A robotic thumb swings by 69° about x on this part and turns on it about z; the crossing of both axes is the datum. The part runs in two ball bearings, 12 × 21 × 5 mm from x −28.5 to −23.5 and 10 × 15 × 4 mm from −38 to −34, is swung by a 2.5 mm link on a 2 mm pin at x −20.5, z −11 with up to 310 N, and carries the thumb on two bushes of 4 mm bore that begin 7.7 mm above and below. It also carries the turning drive on the x axis, an 8 mm motor 27 mm long with an M6 × 0.5 nose at x −20.5, then 21 mm of room for a slider with a 3 mm guide pin at y 5.3 and a link toward −y, while 15 N at the thumb's tip brings 1.9 N m; 400 a year.

The drive has to swing with the thumb, so the shaft is hollow and the motor sits inside it. An 8.3 mm bore leaves a wall of 0.85 mm under the smaller bearing. At the front bearing the thumb's load brings 1.9 N m + 15 N × 26 mm = 2.3 N m, and the swing link 310 N × 5.5 mm = 1.7 N m. At worst they add up to 4 N m, or 400 N on the smaller bearing 10 mm behind. The wall is enough: between the bearings, 400 N × 4.5 mm over 52 mm³ is 35 MPa, and 7075-T6 yields near 500 MPa. A groove behind that bearing takes a snap ring.

In front, the shaft grows to a 15 mm body with a window 21 mm long and 8.5 mm wide, in which the slider runs between two stops. It is open toward −y for the link.

One long pin for the thumb would cross that window. Two short 4 mm pins are pressed in instead, one above and one below, and round bosses at 7.65 mm take the bushes' end thrust.

A forked arm 5 mm wide reaches down to the swing link. I use 7075 for the thin walls. Shaft, groove and motor thread are turned in one chucking, so they run true, and cage and arm are then milled.

CAD program (CadQuery, mm):

```python
"""Thumb bracket. Swings on its hollow shaft, and carries the drive and the two pins on which the thumb turns."""

from math import sqrt
import cadquery as cq

PIN_PRESS = 0.01
PIN_SEAT = 2  # the smallest reamer, so the hinges take oversize pins
SIDE_PLAY = 0.1  # between a lug and its fork, each side
NOSE_D = 6
NOSE_L = 2.5
NUT_D = 7.5
CURL_ROOM = 21
END_PLATE = 2.5
GUIDE_X = -5.3
GUIDE_D = 3
GUIDE_SEAT = GUIDE_D - PIN_PRESS
FORK_WIDE, FORK_GAP, EYE_R = 5, 2.6, 2.1
THUMB_CENTRE = (17, -19, 104)
SWING_BEARING, TAIL_BEARING = (12, 21, 5), (10, 15, 4)  # 6801 and F6700: bore, outside, width
DRUM_PIN = 4
DRUM_BUSH_D = 6
BRACKET_D, BRACKET_BORE, BRACKET_FLAT, TURN_DRIVE_X, SHAFT_END, CIRCLIP = 15, 8.3, -3.9, -20.5, -39.7, (9.6, 0.8)
SWING_ARM = 11
SWING_PLANE = -20.5
ARM_Z0 = 7.8
ARM_Z1 = 10.8
HOUSING_X0 = -21
HOUSING_X1 = -6.5


def lever(plane, low, high):
    """The outline round two hubs (v, radius) on the plane's v axis, the lower one first."""
    (v0, r0), (v1, r1) = low, high
    nv = (r0 - r1) / (v1 - v0)
    nu = sqrt(1 - nv**2)
    return (
        plane.moveTo(-r0 * nu, v0 + r0 * nv)
        .threePointArc((0, v0 - r0), (r0 * nu, v0 + r0 * nv))
        .lineTo(r1 * nu, v1 + r1 * nv)
        .threePointArc((0, v1 + r1), (-r1 * nu, v1 + r1 * nv))
        .close()
    )


FAR = 60  # well outside a piece


def across_x(x):
    """A workplane in (y, z), facing +x."""
    return cq.Workplane("YZ", origin=(x, 0, 0))


SHAFT_SHOULDER = HOUSING_X1 - THUMB_CENTRE[0]
CIRCLIP_X = HOUSING_X0 - THUMB_CENTRE[0]
BRACKET_NOSE = TURN_DRIVE_X + NOSE_L + CURL_ROOM + END_PLATE
DRUM_BUSH_L = ARM_Z1 - ARM_Z0 + SIDE_PLAY
SHAFT = [(TAIL_BEARING[0] / 2 - 0.3, SHAFT_END), (TAIL_BEARING[0] / 2, SHAFT_END + 0.3), (TAIL_BEARING[0] / 2, SHAFT_SHOULDER - 8),
         (SWING_BEARING[0] / 2, SHAFT_SHOULDER - 6), (SWING_BEARING[0] / 2, SHAFT_SHOULDER), (7, SHAFT_SHOULDER), (7, SHAFT_SHOULDER + 0.5)]

r, floor, shoulder = BRACKET_D / 2, TURN_DRIVE_X + NOSE_L, ARM_Z1 - DRUM_BUSH_L - SIDE_PLAY / 2

bracket = (
    cq.Workplane("XY")
    .polyline([(SHAFT_END, 0), *(corner[::-1] for corner in SHAFT), (SHAFT[-1][1], r), (BRACKET_NOSE, r), (BRACKET_NOSE, 0)])
    .close()
    .revolve(360, (0, 0, 0), (1, 0, 0))
)

# for a snap ring SW 10, which has no lugs to rub the outer ring
groove = across_x(CIRCLIP_X).circle(r).circle(CIRCLIP[0] / 2).extrude(-(CIRCLIP[1] + 0.1))
bracket = bracket.cut(groove)

fork = lever(across_x(SWING_PLANE - FORK_WIDE / 2), (-SWING_ARM, EYE_R), (-4, 3)).extrude(FORK_WIDE)
fork_gap = (
    cq.Workplane("XY")
    .box(FORK_GAP, 2 * FAR, FAR - r - 0.1, centered=(True, True, False))
    .translate((SWING_PLANE, 0, -FAR))
)
bracket = bracket.union(fork).cut(fork_gap)

# takes the bushes' end thrust
bracket = bracket.union(cq.Workplane("XY").circle(DRUM_BUSH_D / 2 + 0.2).extrude(shoulder, both=True))

window = (
    cq.Workplane("XZ")
    .center(floor + CURL_ROOM / 2, 0)
    .rect(CURL_ROOM, NUT_D + 1)
    .extrude(FAR, both=True)
    .edges("|Y")
    .fillet(1.3)
)
flat = (
    cq.Workplane("XY")
    .polyline([(floor, -FAR), (FAR, -FAR), (FAR, BRACKET_FLAT + 1), (BRACKET_NOSE, BRACKET_FLAT + 1), (BRACKET_NOSE - 1, BRACKET_FLAT), (floor, BRACKET_FLAT)])
    .close()
    .extrude(r, both=True)
)
bracket = bracket.cut(window).cut(flat)

bracket = (
    bracket
    .cut(across_x(TURN_DRIVE_X).circle(BRACKET_BORE / 2).extrude(-FAR))
    .cut(across_x(TURN_DRIVE_X).circle(NOSE_D / 2).extrude(NOSE_L))  # M6 x 0.5
    .cut(across_x(BRACKET_NOSE).center(-GUIDE_X, 0).circle(GUIDE_SEAT / 2).extrude(-(BRACKET_NOSE - TURN_DRIVE_X - 0.4)))
    .cut(across_x(SWING_PLANE).center(0, -SWING_ARM).circle(PIN_SEAT / 2).extrude(FORK_WIDE, both=True))
    .cut(cq.Workplane("XY").circle((DRUM_PIN - PIN_PRESS) / 2).extrude(FAR, both=True))
)

result = bracket
```
